When a lid falls open to 100°, metal stops carry it. A softer piece should touch at the same moment and deaden the knock.
- It is held by an M5 hinge screw, 12.8 mm below the hinge pin, and seats on the flat leaf there.
- Straight above that screw, a screw head on the lid comes down to about 4 mm below the pin. It covers a band from 9 to 19 mm out from the leaf.
- The height of contact must be set after assembly, within half a millimetre either way.
- On one side, an open metal stop comes within 6.4 mm of the screw's axis. The hinge barrel has a radius of 3.05 mm round the pin.
- 60 a year.

Nylon is soft enough to take the sound out of the blow and does not rust. It does swell with water, by up to about 3% if it is soaked: the rim, some 9 mm above the screw, then rises by 0.03 x 9 = 0.3 mm, and the roller must be turned back by that much. The piece is a roller turned from 19 mm rod, 19 mm long so that it lies under the whole width of the screw head.

Its 5.5 mm hole is 4.5 mm off centre, and this does two jobs. With the thick side turned away from the metal stop, the near side reaches only 5 mm from the screw, inside the 6.4 available; a central hole would need 9.5 and collide. Turning the roller also sets the height: 5° moves the rim by 4.5 x sin 5° = 0.4 mm. The screw then clamps it. Below the barrel there is about 0.7 mm to spare at the working setting.

CAD program (CadQuery, mm):

```python
"""Lid stop. The origin is on the roller's own axis, with the leaf at z = 0; the screw's axis is at x = 4.5, and the metal stop lies beyond it toward +x."""

import cadquery as cq

CLEAR = {2: 2.4, 3: 3.4, 4: 4.5, 5: 5.5}
ROD_D = 19
STOP_L = 19
STOP_THROW = 4.5

stop = (
    cq.Workplane("XY")
    .circle(ROD_D / 2)
    .extrude(STOP_L)
    .edges("%CIRCLE")
    .chamfer(0.3)
    .faces(">Z")
    .workplane(origin=(0, 0, STOP_L))
    .pushPoints([(STOP_THROW, 0)])
    .hole(CLEAR[5])
)

result = stop
```
